Design the coupling between a robot's roll reducer and its forearm. Heights are from the reducer's output face, positive toward the forearm.

- Reducer output: a disc 96.96 mm across, with twelve M5 threads on a 72 mm circle.
- Forearm: its face bears at +12 mm and has a pilot 99.94 mm across and 2.6 mm long. Sixteen M6 screws come through it at 74.5 mm radius, at −13°, 0°, 13° and 45° in each quarter.
- A cable tube, 31.92 mm outside, is bonded in on the axis. Its collar, 38 mm across, lies from +9 to +12 mm.
- The fixed housing's face is at −3 mm, and a lug on it stands 86 mm from the axis. Neither may be touched in ±270° of turning.
- Peak loads: 1,070 N m of bending, 210 N m of torque.
- Dusty workshop, rim exposed. 200 a year.

Two bolt circles of different size have to be joined within 12 mm. The part is a stepped disc, turned from both sides, the second set true to the first pilot so that both run true, then drilled and tapped.

A 97 mm recess, 2 mm deep, fits over the reducer's output. On the other side a 100 mm recess, 3 mm deep, takes the forearm's pilot and leaves 0.4 mm under it, so only the outer face bears.

The web between them is 9 mm thick. The M5 heads sink 5 mm into it and leave 4 mm beneath. Bending pulls the worst M5 with 4 × 1,070 / (12 × 0.072) = 4.95 kN, less than half of what a class 12.9 screw is tightened to.

The rim is 165 mm across and 14 mm thick, all of it thread for the M6 screws. It clears the housing by 1 mm and the lug by 3.5 mm. C45 steel holds those threads. Paint protects the exposed rim.

CAD program (CadQuery, mm):

```python
"""Roll flange. The reducer's output face lies at z = 153, and z points toward the forearm."""

import math
import cadquery as cq

CLEARANCE = {3: 3.4, 4: 4.5, 5: 5.5, 6: 6.6, 8: 9, 10: 11, 12: 13.5, 16: 17.5}
COUNTERBORE = {4: 8, 5: 10, 6: 11, 8: 14}


def polar(r, degrees, about=(0, 0)):
    return about[0] + r * math.cos(math.radians(degrees)), about[1] + r * math.sin(math.radians(degrees))


def ring(pcd, count, start=0, about=(0, 0)):
    return [polar(pcd / 2, start + 360 * k / count, about) for k in range(count)]


WAVE_OUT = 25
WAVE_OUTPUT = 97
WAVE_OUT_RING = ring(72, 12)
NOSE_FACE = 150
ROLL_SEAT = 128
ROLL_SEAL = (32, 42, 7)
ROLL_OUT = ROLL_SEAT + WAVE_OUT
ROOT_Z, ROOT_R, ROOT_PILOT = ROLL_OUT + 12, 82.5, 100
ROLL_TUBE_D = ROLL_SEAL[0]
ROOT_SCREWS = [polar(74.5, a + b) for a in range(0, 360, 90) for b in (-13, 0, 13, 45)]
ROLL_FLANGE = [(ROLL_TUBE_D / 2, ROLL_OUT), (WAVE_OUTPUT / 2, ROLL_OUT), (WAVE_OUTPUT / 2, NOSE_FACE + 1.3), (WAVE_OUTPUT / 2 + 0.3, NOSE_FACE + 1),  # pilot on the reducer's output
               (ROOT_R - 0.5, NOSE_FACE + 1), (ROOT_R, NOSE_FACE + 1.5), (ROOT_R, ROOT_Z - 0.5), (ROOT_R - 0.5, ROOT_Z), (ROOT_PILOT / 2 + 0.5, ROOT_Z),
               (ROOT_PILOT / 2, ROOT_Z - 0.5), (ROOT_PILOT / 2, ROOT_Z - 3), (ROLL_TUBE_D / 2 + 0.5, ROOT_Z - 3), (ROLL_TUBE_D / 2, ROOT_Z - 3.5)]

flange = cq.Workplane("XZ").polyline(ROLL_FLANGE).close().revolve(360, (0, 0, 0), (0, 1, 0))

# M5 screws into the reducer's output, heads sunk 5
flange = (
    flange.copyWorkplane(cq.Workplane("XY", origin=(0, 0, ROLL_OUT + 9)))
    .pushPoints(WAVE_OUT_RING)
    .cboreHole(CLEARANCE[5], COUNTERBORE[5], 5)
)

# M6 tapped holes, right through
flange = (
    flange.copyWorkplane(cq.Workplane("XY", origin=(0, 0, ROOT_Z)))
    .pushPoints(ROOT_SCREWS)
    .hole(6)
)

result = flange
```
